A servo motor's shaft, turning at up to 5,000 rpm. Stations are in mm behind the mounting face; negative is ahead.

- Output: standard 19 h6 end, -35 to -3, key 6 x 6 x 25. Two M5 set screws press on it at -9.5 and -25.5, 90 degrees from the key.
- Lip seal, 20 mm: -1.7 to 3.3.
- Bearing 6004: 9 to 21, to be held both ways; free room from 5.5 to 9, up to 37 mm across.
- Rotor core, 22 mm bore, pressed on: 34.5 to 79.5.
- Brake hub, 16 mm bore, key 5 x 5 x 10: 83 to 95.
- Brake body, which stands still round the shaft, 15.5 mm bore: 99.5 to 113.7.
- Bearing 6001: 114.5 to 122.5.
- Encoder hub, 8 mm bore: 125.5 to 131.5, clamped by an M4 screw on the axis.

A gear pushes sideways with 828 N at -63; peak torque is 7.16 N m. Make it for 10,000 motors a year.

Everything must slide on from one end or the other, so the diameters rise from both ends to a 26 mm collar between front bearing and rotor core. It is the shoulder for both.

A circlip holds the 6004 against the collar, in a groove 19 mm across. The bending there is 828 N x 72 mm = 60 N m, which gives 89 MPa. I turn the shaft from quenched and tempered 42CrMo4, which bears this even if the groove triples it.

The seal's track is induction-hardened against wear. The seats are ground between centres, so that they run true to each other: bearing journals to k5, the core's seat 0.04 mm over its bore.

Both keyways lie on one side. A flat 1 mm deep lies under the set screws, so that their marks don't jam the output's hub when it is drawn off. The rear end is tapped M4, 8 mm deep. The grinder's centre must seat there too, and in a bare tapped hole it would bear on the thread's broken edge. So the hole's mouth has a 60 degree countersink, 5 mm across: 0.9 mm of cone lies clear of the thread, and a flat rim 1.1 mm wide is left for the encoder hub to bear on.

The model, in CadQuery:

```python
"""Shaft."""

import math
import cadquery as cq

M4 = 4
FRONT_BEARING, FRONT_BEARING_AT = (20, 42, 12, 27), 9  # 6004: bore, outside, width, inner ring
KEEPER_AT = FRONT_BEARING_AT + FRONT_BEARING[2]
LAMINATIONS = 84
LAMINATION_T = 0.5
STACK_AT, STACK_L = 36, LAMINATIONS * LAMINATION_T
CORE_BORE = 22
CORE_PRESS = 0.04
BALANCE_T = 1.5
SHAFT_END_D, SHAFT_END_L = 19, 35  # the 80 mm frame's shaft end, 19 h6 x 35, with a key to DIN 6885
SHAFT_COLLAR_D, SHAFT_NECK_D, HUB_SEAT_D, SHAFT_WAIST_D, DISC_SEAT_D, SHAFT_REAR_AT = 26, 20, 16, 14, 8, 131.5
BEARING_PRESS, SLIP = 0.005, 0.01  # the journals are k5, the slip seats h6
CIRCLIP_GROOVE = 19
CIRCLIP_SLOT = 1.3
DRIVE_KEY, DRIVE_KEY_AT = (6, 25, 3.5, 2.8), -18.5  # width (N9 in the shaft, JS9 in the hub), length, depth in the shaft, depth in the hub
HUB_KEY = (5, 10, 3, 2.3)
FLAT_DEPTH, FLAT_L = 1, 26
DISC_TAP, DISC_TAP_DRILL = 8, 11
SLEEVE_AT = -3
SET_SCREWS_AT = (-9.5, -25.5)
CENTRE_D, REAR_CENTRE_D = 2.5, 5  # 60 degree centre holes; the rear one is the mouth of the tapped hole
HUB_AT = 83
HUB_L = 12
REAR_BEARING = (12, 28, 8, 17.1)
REAR_BEARING_AT = 114.5
DISC_HUB_AT = 125.5


def tan(angle):
    return math.tan(math.radians(angle))


def half_section(profile):
    """A closed outline in the XZ plane through corners (diameter, z)."""
    return cq.Workplane("XZ").polyline([(d / 2, z) for d, z in profile]).close()


def drilled(d, depth, tap, tap_depth):
    """The room of a blind tapped hole that goes down from z = 0: the thread at its major diameter, and the drill's point."""
    return half_section(
        [(0, 0), (tap, 0), (tap, -tap_depth), (d, -tap_depth), (d, -depth), (0, -depth - d / 2 / tan(70))]
    ).revolve(360, (0, 0, 0), (0, 1, 0))


def shaft_step(d, start, end):
    """A seat that is entered over a chamfer at start."""
    return [(d - 2 * 0.4, start), (d, start + math.copysign(0.4, end - start)), (d, end)]


CORE_FROM, CORE_TO = STACK_AT - BALANCE_T, STACK_AT + STACK_L + BALANCE_T + 1
JOURNAL_D, REAR_JOURNAL_D = FRONT_BEARING[0] + BEARING_PRESS, REAR_BEARING[0] + BEARING_PRESS
SHAFT_FRONT = [*shaft_step(SHAFT_END_D - SLIP, -SHAFT_END_L, SLEEVE_AT), (JOURNAL_D, SLEEVE_AT + 1.5), (JOURNAL_D, KEEPER_AT),
               *shaft_step(SHAFT_COLLAR_D, KEEPER_AT, CORE_FROM)]
SHAFT_REAR = [*shaft_step(DISC_SEAT_D - SLIP, SHAFT_REAR_AT, DISC_HUB_AT - 1), *shaft_step(REAR_JOURNAL_D, DISC_HUB_AT - 1, REAR_BEARING_AT),
              (SHAFT_WAIST_D, REAR_BEARING_AT), (SHAFT_WAIST_D, HUB_AT + HUB_L), *shaft_step(HUB_SEAT_D - SLIP, HUB_AT + HUB_L, HUB_AT),
              *shaft_step(SHAFT_NECK_D, HUB_AT, CORE_TO), *shaft_step(CORE_BORE + CORE_PRESS, CORE_TO, CORE_FROM)]
HUB_KEY_AT = HUB_AT + HUB_KEY[1] / 2 + 0.5
FLAT_AT = sum(SET_SCREWS_AT) / 2


def centre_hole(d, z, way):
    return [(d, z), (0, z + way * d / 2 / tan(30))]


shaft = half_section(
    [*centre_hole(CENTRE_D, -SHAFT_END_L, 1)[::-1], *SHAFT_FRONT, *SHAFT_REAR[::-1],
     *centre_hole(REAR_CENTRE_D, SHAFT_REAR_AT, -1)]
).revolve(360, (0, 0, 0), (0, 1, 0))

circlip_groove = (
    cq.Workplane("XY", origin=(0, 0, FRONT_BEARING_AT - CIRCLIP_SLOT))
    .circle(SHAFT_COLLAR_D / 2)
    .circle(CIRCLIP_GROOVE / 2)
    .extrude(CIRCLIP_SLOT)
)
shaft = shaft.cut(circlip_groove)

for (width, length, depth, _), d, z in ((DRIVE_KEY, SHAFT_END_D, DRIVE_KEY_AT), (HUB_KEY, HUB_SEAT_D, HUB_KEY_AT)):
    keyway = (
        cq.Workplane(cq.Plane(origin=(0, d / 2 - depth, z), xDir=(0, 0, 1), normal=(0, 1, 0)))
        .slot2D(length, width)
        .extrude(depth + 1)
    )
    shaft = shaft.cut(keyway)

# the set screws bear on a flat
flat = (
    cq.Workplane("XY")
    .box(2, SHAFT_END_D, FLAT_L, centered=(False, True, True))
    .translate((SHAFT_END_D / 2 - FLAT_DEPTH, 0, FLAT_AT))
)
shaft = shaft.cut(flat)

shaft = shaft.cut(drilled(3.3, DISC_TAP_DRILL, M4, DISC_TAP).translate((0, 0, SHAFT_REAR_AT)))

result = shaft
```
